- An open-topped cold wall round a cryopump's inner array. It hangs on the first stage, at 65 to 100 K, and keeps room radiation off the array.
- Datum: underside of its floor, height 0, on a cold face 78 mm across with a 46 mm opening. Six M3 screws on a 68 mm circle, at 30° and every 60° on.
- A copper doubler, 140 mm across and 2 mm thick, is soldered on the floor inside and stiffens it against knocks.
- Vessel: 199.2 mm bore; stay 3 mm clear, rivet heads of 1.5 mm included. Valve face at 190.8 mm.
- Louvres: 134 mm across, top at 178.4 mm. Gas must also pass round them. Four brackets carry them, each on two 2.5 mm rivets at 131.1 and 138.6 mm, at 51° and every 90° on. They bring in 5.9 W.
- A 6.35 mm purge tube enters through the floor, 78 mm out at 270°, without touching.
- Cooldown target 90 minutes, with about 40 W of cooling.
- Little tooling money. 400 a year.

Every gram here has to be cooled, so the shield is a thin copper pot. It is spun in three stages over simple formers, which costs far less than a deep-drawing die.

I choose OFHC copper 1 mm thick. The louvres' 5.9 W runs about 130 mm down the wall with a drop of 5.9 × 0.13 / (500 × 0.00059) = 2.6 K. The pot weighs 1.18 kg. Doubling the wall would add as much again, or 86 kJ at 73 kJ/kg: over half an hour at 40 W.

The inside is 186 mm across, which leaves a ring 26 mm wide round the louvres for gas. Outside, 5.6 mm stays free to the vessel and 4.1 mm at the rivet heads. The rim ends 185 mm up, above the louvres and 5.8 mm under the valve face. The floor corner has a 6 mm inside radius, which spinning forms easily.

The purge hole is 12 mm, so the warm tube passes with 2.8 mm all round. Bright nickel outside reflects the vessel's heat; black nickel inside absorbs stray radiation before it reaches the array.

CAD program (FreeCAD, mm):

```python
"""Radiation shield. Height 0 here is the floor's upper face, 1 mm above the brief's datum."""

import FreeCAD as App
import Part
from FreeCAD import Vector
from math import asin, cos, pi, radians, sin, sqrt


def around(r, count, start=0):
    angles = [radians(start + 360 * k / count) for k in range(count)]
    return [(r * cos(a), r * sin(a)) for a in angles]


CLEAR = {3: 3.4, 4: 4.5, 5: 5.5}
FOIL = 0.2
PORT_AT = (0, -78)
STATION_1_Z = 336
SHIELD_SCREWS = around(34, 6, 30)
SHIELD_R, SHIELD_T, SHIELD_H, SHIELD_CORNER, SHIELD_HOLE = 93, 1, 184, 6, 46
SHIELD_Z = STATION_1_Z + FOIL + SHIELD_T
PURGE_HOLE = 12
LOUVRE_Z = 514
SPOKE_T = 2
SPOKE_H = 31
FOOT_SCREW = (85.2, 9)
BRACKET_W = 10
RIVET_HOLE = 2.6
RIVET_GRIP = 3.15
RIVET_ZS = (8, 15.5)
BRACKET_R = sqrt(SHIELD_R**2 - BRACKET_W**2 / 4)
FOOT_R = sqrt(FOOT_SCREW[0]**2 + FOOT_SCREW[1]**2)

UP = Vector(0, 0, 1)


def corner(r):
    """A quarter arc of the shield's lower corner, from the floor to the wall."""
    u, v = SHIELD_R - SHIELD_CORNER, SHIELD_CORNER
    return Part.Arc(Vector(u, 0, v - r),
                    Vector(u + r * cos(pi / 4), 0, v - r * sin(pi / 4)),
                    Vector(u + r, 0, v)).toShape()


def line(a, b):
    return Part.LineSegment(Vector(a[0], 0, a[1]), Vector(b[0], 0, b[1])).toShape()


outer_r = SHIELD_R + SHIELD_T
bend_r = SHIELD_R - SHIELD_CORNER
profile = Part.Wire([
    line((SHIELD_HOLE / 2, -SHIELD_T), (bend_r, -SHIELD_T)),
    corner(SHIELD_CORNER + SHIELD_T),
    line((outer_r, SHIELD_CORNER), (outer_r, SHIELD_H)),
    line((outer_r, SHIELD_H), (SHIELD_R, SHIELD_H)),
    line((SHIELD_R, SHIELD_H), (SHIELD_R, SHIELD_CORNER)),
    corner(SHIELD_CORNER),
    line((bend_r, 0), (SHIELD_HOLE / 2, 0)),
    line((SHIELD_HOLE / 2, 0), (SHIELD_HOLE / 2, -SHIELD_T)),
])
shield = Part.Face(profile).revolve(Vector(0, 0, 0), UP, 360)

holes = []
for spots, d in ((SHIELD_SCREWS, CLEAR[3]), ([PORT_AT], PURGE_HOLE)):
    for x, y in spots:
        holes.append(Part.makeCylinder(d / 2, SHIELD_T + 2, Vector(x, y, -SHIELD_T - 1), UP))

# Rivet holes, radially through the wall
for k in range(4):
    a = radians(45 + 90 * k) + asin(FOOT_SCREW[1] / FOOT_R)
    out = Vector(cos(a), sin(a), 0)
    for z in RIVET_ZS:
        start = out * (BRACKET_R - SPOKE_T) + UP * (LOUVRE_Z - SPOKE_H - FOIL - z - SHIELD_Z)
        holes.append(Part.makeCylinder(RIVET_HOLE / 2, RIVET_GRIP + 1, start, out))

result = shield.cut(holes)
Part.show(result)
```
